- Job: the insulating wall of a 12 kV vacuum interrupter. It keeps the vacuum and separates the two live ends.
- Datum: lower end face, z = 0.
- Copper seal rings, 80 mm outside and 70.5 inside, are brazed flat on the faces at z = 0 and z = 120. Bare air between them must hold 75 kV impulse.
- Steel pilots of 68.7 mm enter each end by 6.5 mm.
- A vapour shield drops in from the top. Its copper flange, 68.4 mm across, rests on a seat at z = 58 and is brazed there. Below the seat, the flange's collar and the shield measure up to 64.2 mm. The flange turns down into its collar with a 1 mm radius on the ledge's side.
- At brazing heat, 820 °C, these metal diameters grow by about 1 mm.
- One bar outside; no contact force. Damp indoor air and dust.
- 20,000 a year.

Vacuum, 820 °C and high voltage together point to alumina. I press it isostatically, turn it green and fire it.

Firing leaves about 1% uncertainty, so I grind only what must be true: both ends and the ledge. The 70 mm bore stays as fired. At its smallest, 69.3 mm, it just takes the 68.7 mm pilot, which outgrows alumina by 0.6 mm at brazing heat.

The shield's seat is a ledge in the same piece, which saves a joint in the vacuum wall. Its 64.8 mm bore clears the 64.2 mm collar by the same 0.6. The ledge is 3 mm deep at its edge and then slopes back to the bore over 5 mm.

The outside is 80 mm, flush with the seal rings, which leaves a 5 mm wall. The end edges have 0.5 mm chamfers and the ledge's upper edge a 1 mm one, as sharp ceramic edges chip; the ledge's other corners have 0.5 mm radii. White glaze lets the outside be wiped clean. The end faces and ledge are metallised for brazing.

The chamfer on the ledge's upper edge is the larger one because of the flange. At brazing heat the collar fills the ledge's bore, and on a 0.5 mm chamfer the flange's 1 mm radius would ride up and lift the flange off its seat by up to 0.5 mm, too wide a gap to braze. The 1 mm chamfer clears that radius and still leaves a flat 1.1 mm wide for the braze.

The part in CadQuery (millimetres):

```python
"""Envelope."""

import cadquery as cq

EDGE = 0.5
TUBE_D, TUBE_L = 80, 120
TUBE_BORE = 70
LEDGE_BORE, LEDGE_AT, LEDGE_H, LEDGE_FOOT = 64.8, 58, 3, 8  # carries the vapour shield
LEDGE_EDGE = 1  # clears the radius of the shield's flange at brazing heat


def corners(body, *points):
    """The round edges of a body that lie at these (radius, height) points."""
    return body.edges("%CIRCLE").filter(
        lambda e: any(
            abs(e.radius() - r) < 1e-3 and abs(e.Center().z - z) < 1e-3
            for r, z in points
        )
    )


bore, ledge = TUBE_BORE / 2, LEDGE_BORE / 2
ends = (bore, 0), (TUBE_D / 2, 0), (TUBE_D / 2, TUBE_L), (bore, TUBE_L)
slope = (ledge, LEDGE_AT - LEDGE_H), (bore, LEDGE_AT - LEDGE_FOOT)

body = (
    cq.Workplane("XZ")
    .polyline([*ends, (bore, LEDGE_AT), (ledge, LEDGE_AT), *slope])
    .close()
    .revolve(360, (0, 0, 0), (0, 1, 0))
)
body = corners(body, *ends).chamfer(EDGE)
body = corners(body, (ledge, LEDGE_AT)).chamfer(LEDGE_EDGE)
body = corners(body, (bore, LEDGE_AT), *slope).fillet(EDGE)

result = body
```
